This pawl drives a ratchet wheel in either direction, chosen by thumb. Datum: the pawl's pivot, an 8 mm pin, with x pointing away from the wheel.

The wheel's axis is at x = -24.5. It has 30 teeth of module 1, pressure angle 25 degrees, profile shift 0.3, and a 32.2 mm tip circle. The pawl works between steel faces 4.5 mm apart, in a slot from x = -11.5 to 9.5 that is open at both edges of the handle, and it is put in through one edge. The edges are about 14 mm from the centreline.

A 4 mm plunger with a round nose pushes along the x axis towards the pivot with 5.9 N. Its nose rests at x = 7.7 and can retreat 1.2 mm. The wheel's torque reaches 35 N m. On the return stroke the pawl must click over the teeth. Greased; 20,000 a year.

Driving both ways from one pivot calls for a symmetric rocker. Tilted 15 degrees either way, it puts two teeth of one side into the wheel. They share 35,000 / 15 = 2.3 kN, about 1.2 kN each. Their shape is the wheel's own outline in that position, with 1.5 degrees of wheel backlash, so they meet flank on flank.

The back is a point of about 90 degrees with a 0.5 mm radius, 8.8 mm from the pivot. The plunger bears on one flank and holds the teeth of the opposite side in; pushing the pawl over moves the point past the nose. A rounded finger on each side, 4.2 mm wide, reaches 17.5 mm from the centreline, so a thumb finds it outside the handle's edge.

All this is one flat outline, 4 mm thick with an 8.2 mm bore and no undercut. It can be pressed from steel powder, sintered, hardened and blackened, without cutting any teeth.

The part in CadQuery (millimetres):

```python
"""Pawl."""

import math
import cadquery as cq

TEETH, MODULE, PRESSURE_ANGLE, SHIFT = 30, 1, 25, 0.3  # stub teeth with a broad root
WHEEL_D = 32.2
PIVOT_AT = 24.5
PIVOT_D = 8  # shoulder
PAWL_T, PAWL_BORE = 4, PIVOT_D + 0.2
PAWL_ROCK = 15
PAWL_BACKLASH = 1.5  # degrees of the wheel
FINGER_AT, FINGER_R = (1, 15.4), 2.1
PAWL_FRONT, PAWL_SHOULDER = (-6.4, 6), (-7.6, 12)
PAWL_CREST = ((-8.7, 6.8), (-9.4, 11))  # two teeth lie under this line and share the load
PAWL_HIP, PAWL_POINT, POINT_R = (4.4, 4.8), 9, 0.5


def mirrored(half):
    """A half outline above the x axis, and its mirror image below."""
    return [*half, *[(x, -y) for x, y in reversed(half) if y]]


def near(edge, points):
    c = edge.Center()
    return any(math.dist((abs(c.x), abs(c.y)), (abs(x), abs(y))) < 0.01 for x, y in points)


def tooth_flank(side):
    """Points of the involute on one side of the gap that lies on the x axis."""
    pitch_r = MODULE * TEETH / 2
    base_r = pitch_r * math.cos(math.radians(PRESSURE_ANGLE))

    def involute(r):
        angle = math.acos(min(base_r / r, 1))
        return math.tan(angle) - angle

    points = []
    for height in (-1.25, -0.5, 0, 0.5, 1):
        r = pitch_r + (height + SHIFT) * MODULE
        angle = (math.pi / 2 - 2 * SHIFT * math.tan(math.radians(PRESSURE_ANGLE))) / TEETH + involute(r) - involute(pitch_r)
        points.append((r * math.cos(angle), side * r * math.sin(angle)))
    return points


def wheel_blank():
    left, right = tooth_flank(1), tooth_flank(-1)
    gap = (
        cq.Workplane("XY")
        .spline(left)
        .lineTo(*right[-1])
        .spline(right[-2::-1], includeCurrent=True)
        .close()
        .extrude(PAWL_T)
        .val()
    )
    gaps = cq.Workplane("XY").polarArray(0, 180 / TEETH, 360, TEETH).eachpoint(lambda at: gap.moved(at))
    return cq.Workplane("XY").circle(WHEEL_D / 2).extrude(PAWL_T).cut(gaps)


def pawl_blank():
    """The wheel's own outline, as it lies when the pawl is rocked either way, shapes the teeth."""
    x, y = FINGER_AT
    finger = [(x + FINGER_R, PAWL_SHOULDER[1]), (x + FINGER_R, y), (x - FINGER_R, y), (x - FINGER_R, PAWL_SHOULDER[1])]
    nose = mirrored([finger[1], finger[0], PAWL_HIP, (PAWL_POINT, 0)])
    back = mirrored([finger[2], finger[3], PAWL_SHOULDER, *reversed(PAWL_CREST), PAWL_FRONT])
    rounded = [PAWL_HIP, finger[0], finger[-1], PAWL_SHOULDER, PAWL_FRONT]
    blank = (
        cq.Workplane("XY")
        .polyline(nose)
        .threePointArc((x, -y - FINGER_R), back[-1])
        .polyline(back[-2::-1], includeCurrent=True)
        .threePointArc((x, y + FINGER_R), nose[0])
        .close()
        .extrude(PAWL_T)
        .edges("|Z")
        .filter(lambda e: near(e, [(PAWL_POINT, 0)]))
        .fillet(POINT_R)
        .edges("|Z")
        .filter(lambda e: near(e, rounded))
        .fillet(1.5)
    )
    wheel = wheel_blank().val()
    for side in (1, -1):
        for turn in (0, PAWL_BACKLASH):
            rock = cq.Location((0, 0, 0), (0, 0, 1), -side * PAWL_ROCK)
            at = rock * cq.Location((-PIVOT_AT, 0, 0), (0, 0, 1), -side * turn)
            blank = blank.cut(cq.Workplane(obj=wheel.moved(at)))
    return blank


pawl = (
    pawl_blank()
    .faces(">Z")
    .workplane(origin=(0, 0, 0))
    .hole(PAWL_BORE)
    .translate((0, 0, -PAWL_T / 2))
)

result = pawl
```
